Between a steel hanger plate and a toothed belt there is a gap of 35.9 mm. Bridge it, so that the belt can be clamped fast to the hanger.

Datum: the hanger's face is y = 0, opposite the middle of the clamped length; x runs across the belt and z along it. The belt is 16 mm wide and its smooth back lies at y −35.9. Behind it comes a toothed plate, 34 x 40 mm, with M4 threads at x ±12.5, z ±10, which is pulled toward the hanger. The hanger is 12.7 mm thick and can be drilled to suit. A cover passes at x 20.

The belt pulls with up to 300 N along z. Each robot has two; we build 300 robots a year.

This is a spacer in compression that must also resist tipping. The belt's 300 N acts 35.9 mm from the hanger, 10.8 N m. Prised over the block's edge, 30 mm from the farther pair of long screws, that is 360 N, or 180 N on each M4.

The block is as large as the toothed plate, 34 x 40 mm, so it backs the belt over the whole clamped length and stays 3 mm off the cover. Four 4.5 mm holes let the clamping screws through, 2 mm clear of the belt's edges. Two more M4 threads on the centre line, 9 mm deep, hold the block to the hanger by itself, so it stays in place while the belt is laid in or changed.

Aluminium 6061 bar, 40 x 35 mm, is sawn to length, milled on one side to 34 mm and drilled in a jig. It is anodised.

CAD program (CadQuery, mm):

```python
"""Clamp block. Reaches from the hanger, at y = 0, to the back of the belt's outer run."""

import math
import cadquery as cq

PITCH = {3: 0.5, 4: 0.7, 5: 0.8, 6: 1, 8: 1.25, 10: 1.5}  # ISO coarse threads
CLEAR = {3: 3.4, 4: 4.5, 5: 5.5, 6: 6.6, 8: 9, 10: 11}
RAIL_15_TOP = 24  # low series
TOOTH_PITCH = 5
BELT_LAND = 0.6
BELT_BACK = 0.9
STAGE_T = 20
STAGE_B = STAGE_T + RAIL_15_TOP
HANGER_B = STAGE_B + STAGE_T / 2 + RAIL_15_TOP
PULLEY_TEETH = 20
PULLEY_R = PULLEY_TEETH * TOOTH_PITCH / (2 * math.pi)
PULLEY_B = STAGE_T / 2 - BELT_LAND + PULLEY_R
CLAMP_W = 34
CLAMP_H = 40
CLAMP_SCREW_A = 12.5
CLAMP_SCREW_Z = 10
OUTER_RUN = PULLEY_B + PULLEY_R


def tapped(body, points, d, depth):
    """A blind thread, and its core hole three pitches deeper."""
    pitch = PITCH[d]
    core = round(d - pitch + 0.01, 1)
    return (
        body.pushPoints(points)
        .circle(d / 2)
        .cutBlind(depth)
        .pushPoints(points)
        .circle(core / 2)
        .cutBlind(depth + 3 * pitch)
    )


CLAMP_BLOCK_SCREWS = [(0, s * CLAMP_SCREW_Z) for s in (-1, 1)]
CLAMP_BLOCK_L = HANGER_B - OUTER_RUN - BELT_BACK

block = (
    cq.Workplane("XZ")
    .rect(CLAMP_W, CLAMP_H)
    .pushPoints([(i * CLAMP_SCREW_A, j * CLAMP_SCREW_Z) for i in (-1, 1) for j in (-1, 1)])
    .circle(CLEAR[4] / 2)
    .extrude(CLAMP_BLOCK_L)
)
block = tapped(block, CLAMP_BLOCK_SCREWS, 4, 9)

result = block
```
